- Seals a flat lead where it leaves the floor of a waterproof servo, and keeps it from kinking at the edge.
- Lead: three cores side by side, each 1.3 mm across, at 1.25 pitch.
- Floor: nylon, 1.4 thick, with a hole of 2.3 x 4.9 and corners of 0.6. Datum: the hole's centre on the outer face.
- Inside: bosses leave 6 mm along the hole's long side, the end wall is 1.8 from the centre, and a circuit board lies 2.4 above the floor.
- Outside: at most 4 mm may stand out.
- The lead gets tugged and bent in use, in mud, water and short dives to 0.5 m.
- It must stay in place without glue. Make 50,000 a year.

Water can pass round the grommet or along the cores, so the rubber must be tight on both. The neck is 2.4 x 5 in a hole 0.1 smaller, and the core holes are 1.1 for cores of 1.3. Across the lead, a wall of 0.65 is pressed into 0.5, a squeeze of about a quarter. A 0.3 slit joins the three holes, because the cores touch.

Silicone stays soft in the cold, and compression moulding suits so small a solid piece.

- Flanges of 3.1 x 5.8 on both sides of the floor lock it in place, overlapping the hole by about 0.4.
- The inner flange is 0.6 thick with a 0.3 chamfer, so it can be pulled through the hole.
- Outside, a 1.1 flange is followed by a slimmer, tapered step to 2.6. The rubber gets more flexible towards the end, which eases the lead's bend.

The part in build123d (millimetres):

```python
"""Grommet. z = 0 is the bottom cap's outer face."""

from build123d import *

CASE_R = 0.6
EDGE_R = 0.3
FLOOR = 1.4
CORE_PITCH = 1.25
GROMMET_L, GROMMET_W, GROMMET_STEP, GROMMET_H = 3.1, 5.8, 1.1, 2.6
GROMMET_NECK_L = 2.4
GROMMET_NECK_W = 5
GROMMET_FLANGE_T = 0.6
CORE_HOLE, CORE_SLIT = 1.1, 0.3  # the grommet is squeezed by a quarter between lead and cap


def level(z):
    return Plane.XY.offset(z)


with BuildPart() as grommet:
    with BuildSketch():
        RectangleRounded(GROMMET_L, GROMMET_W, CASE_R)
    extrude(amount=-GROMMET_STEP)
    with BuildSketch(level(-GROMMET_STEP)):
        RectangleRounded(GROMMET_NECK_L, GROMMET_NECK_W, CASE_R)
    extrude(amount=GROMMET_STEP - GROMMET_H, taper=4)
    fillet(grommet.edges().group_by(Axis.Z)[0], 0.2)
    with BuildSketch():
        RectangleRounded(GROMMET_NECK_L, GROMMET_NECK_W, CASE_R)
    extrude(amount=FLOOR)
    with BuildSketch(level(FLOOR)):  # inner flange, tapered to be pulled through the cap
        RectangleRounded(GROMMET_L, GROMMET_W, CASE_R)
    extrude(amount=GROMMET_FLANGE_T)
    chamfer(grommet.edges().group_by(Axis.Z)[-1], EDGE_R)
    with BuildSketch():
        with GridLocations(0, CORE_PITCH, 1, 3):
            Circle(CORE_HOLE / 2)
        Rectangle(CORE_SLIT, 2 * CORE_PITCH)
    extrude(amount=GROMMET_H, both=True, mode=Mode.SUBTRACT)

result = grommet.part
```
